Rolling an 11 kg battery pack inside a glider takes a 50:1 wheel on the end of its beam. It meets a steel worm: single start, right hand, module 1, 13 mm pitch diameter, 4.4° lead angle, 31.6 mm between axes. The beam's journal is 16 mm with a 5 × 5 × 12 key standing 2 mm proud. Taking the front face of the beam's bearing as datum, the worm's axis lies 12 mm ahead and a circlip's face 16 mm ahead. The bearing's inner ring is 23.8 mm across and must be the only part of it touched. A cap with M5 screw heads stands 6.9 mm out from the datum. Two heads, at 21 mm radius, end the travel at ±95° against a 6 mm pin 18 mm out, above the key. Torque is 5 N m rated and 10 at a stall, greased and dry. Forty a year.

A sliding worm mesh wants unlike metals, so against the steel worm I use phosphor bronze. Fifty teeth of module 1 at the worm's lead angle give a pitch diameter of 50.15 mm.

The teeth are 8 mm wide. At 10 N m the tooth force is 10 / 0.025 = 400 N, which bends a tooth with roughly 125 MPa; at the rated torque it is half that. The rim is a plain helical one, not throated, so the wheel needn't be set exactly along its axis.

The hub is 16 mm long and fills the space from bearing to circlip. It also holds the teeth 8 mm off the bearing, 1.1 mm clear of the screw heads. At 23.5 mm across, it touches only the inner ring. The keyway leaves just 1.45 mm of hub over its middle, and 1.15 mm at its corners. The stop pin is pressed in outside the hub. Bore, hub and rim are turned in one chucking, then the keyway is broached and the teeth hobbed.

The part in FreeCAD (millimetres):

```python
"""Worm wheel. Right-hand helical teeth at the worm's lead angle; the keyway and the stop pin lie on +x. The circlip's face is z = 0, and the bearing's front face z = 16."""

import math
import FreeCAD as App
import Part
from FreeCAD import Vector

LEAD_IN = 0.5
PRESS = 0.02
MODULE, PRESSURE_ANGLE, BACKLASH = 1, 20, 0.1
WHEEL_TEETH, WHEEL_W, WHEEL_HUB_D, WHEEL_BORE, WHEEL_L = 50, 8, 23.5, 16, 16
WORM_PITCH_D = 13
LEAD_ANGLE = math.degrees(math.asin(MODULE / WORM_PITCH_D))
WHEEL_PITCH_D = MODULE * WHEEL_TEETH / math.cos(math.radians(LEAD_ANGLE))
WORM_LEAD = math.pi * WHEEL_PITCH_D / WHEEL_TEETH
SHAFT_KEY = (5, 12)
KEYWAY_R = 10.3
STOP_PIN = (6, 12)
STOP_PIN_R = 18


def polar(radius, angle):
    return Vector(radius * math.cos(math.radians(angle)), radius * math.sin(math.radians(angle)), 0)


def bore(top, d, depth, lead_in=0.0):
    hole = Part.makeCylinder(d / 2, depth, top - Vector(0, 0, depth))
    if lead_in:
        hole = hole.fuse(Part.makeCone(d / 2, d / 2 + lead_in, lead_in, top - Vector(0, 0, lead_in)))
    return hole


pitch_r, pressure = WHEEL_PITCH_D / 2, math.radians(PRESSURE_ANGLE)
base_r, root_r, tip_r = pitch_r * math.cos(pressure), pitch_r - 1.25 * MODULE, pitch_r + MODULE
twist = math.degrees(WHEEL_W * math.tan(math.radians(LEAD_ANGLE)) / pitch_r)


def flank(r, tooth, side):
    roll = math.acos(base_r / r)
    half = (WORM_LEAD / 2 - BACKLASH) / WHEEL_PITCH_D + math.tan(pressure) - pressure - math.tan(roll) + roll
    return polar(r, 360 * tooth / WHEEL_TEETH + side * math.degrees(half) - twist / 2)


arcs = []
for k in range(WHEEL_TEETH):
    arcs.append(Part.Arc(*[flank(r, k, -1) for r in (root_r, pitch_r, tip_r)]))
    arcs.append(Part.Arc(*[flank(tip_r, k, side) for side in (-1, 0, 1)]))
    arcs.append(Part.Arc(*[flank(r, k, 1) for r in (tip_r, pitch_r, root_r)]))
    arcs.append(Part.Arc(flank(root_r, k, 1), flank(root_r, k + 0.5, 0), flank(root_r, k + 1, -1)))
teeth = Part.Wire([arc.toShape() for arc in arcs])

# The teeth run straight up the axis, turned by a helix
axis = Part.Wire([Part.makeLine(Vector(0, 0, 0), Vector(0, 0, WHEEL_W))])
helix = Part.makeHelix(WHEEL_W * 360 / twist, WHEEL_W, 1)
sweep = Part.BRepOffsetAPI.MakePipeShell(axis)
sweep.setAuxiliarySpine(helix, True, 0)
sweep.add(teeth)
sweep.build()
sweep.makeSolid()

wheel = sweep.shape().fuse(Part.makeCylinder(WHEEL_HUB_D / 2, WHEEL_L)).removeSplitter()
wheel = wheel.cut(bore(Vector(0, 0, WHEEL_L), WHEEL_BORE, WHEEL_L, LEAD_IN))
keyway_w = SHAFT_KEY[0] + 0.02
wheel = wheel.cut(Part.makeBox(KEYWAY_R, keyway_w, WHEEL_L, Vector(0, -keyway_w / 2, 0)))
wheel = wheel.cut(bore(Vector(STOP_PIN_R, 0, WHEEL_W), STOP_PIN[0] - PRESS, WHEEL_W))

result = wheel.removeSplitter()
Part.show(result)
```
